A brass-coloured floor reading lamp needs a foot to carry its pole, which ends in a 24 mm collar with an M6 thread, 15 mm deep, opening downward on the pole's axis. Measured from that axis, all that stands above weighs 1.7 kg, with its centre of mass, as the arm moves, up to 1.0 m high and up to 95 mm out, within 60 degrees of the foot's wide side; the lamp must stand on a 6-degree slope, and one edge must lie within 60 mm of the axis so that the pole can stand near a wall. The foot may be 320 mm across and weigh 3.3 kg, nothing may project underneath, where a 1 mm felt pad is stuck, and 4,000 a year at a modest price leave no money for press tools.

The pole has to be near one edge and the load hangs to the other side, so I use a round disc with the pole 90 mm off centre, 50 mm from the rim. At 280 x 5 mm in S235 plate it weighs 2.4 kg. The whole lamp's centre of mass is then at most 38 mm from the disc's centre and 0.41 m up. With the pad 2 mm inside the rim, and both worst values at once, it tips no sooner than atan(100 / 410), about 14 degrees.

Laser cutting needs no tool. Solid brass would cost far more, so the steel is polished and brass plated. The top edge has a 0.5 mm chamfer.

One 6.6 mm hole takes an M6 countersunk screw from below. Its 13.5 mm countersink buries the head and leaves a land of about 1.5 mm under the collar.

CAD program (FreeCAD, mm):

```python
"""Base."""

import FreeCAD as App
import Part
from FreeCAD import Vector

M6_CLEAR = 6.6
BASE_D, BASE_T, BASE_EDGE = 280, 5, 0.5
POLE_OFFSET = 90
SINK_D = 13.5  # for an ISO 10642 M6 head


base = Part.makeCylinder(BASE_D / 2, BASE_T)
top_edges = [e for e in base.Edges if e.BoundBox.ZMin > BASE_T / 2]
base = base.makeChamfer(BASE_EDGE, top_edges)

# 90 degree countersink, open at the underside
pole = Vector(-POLE_OFFSET, 0, 0)
hole = Part.makeCylinder(M6_CLEAR / 2, BASE_T + 2, pole - Vector(0, 0, 1))
sink = Part.makeCone(SINK_D / 2, 0, SINK_D / 2, pole)
base = base.cut(hole).cut(sink)

result = base
Part.show(result)
```
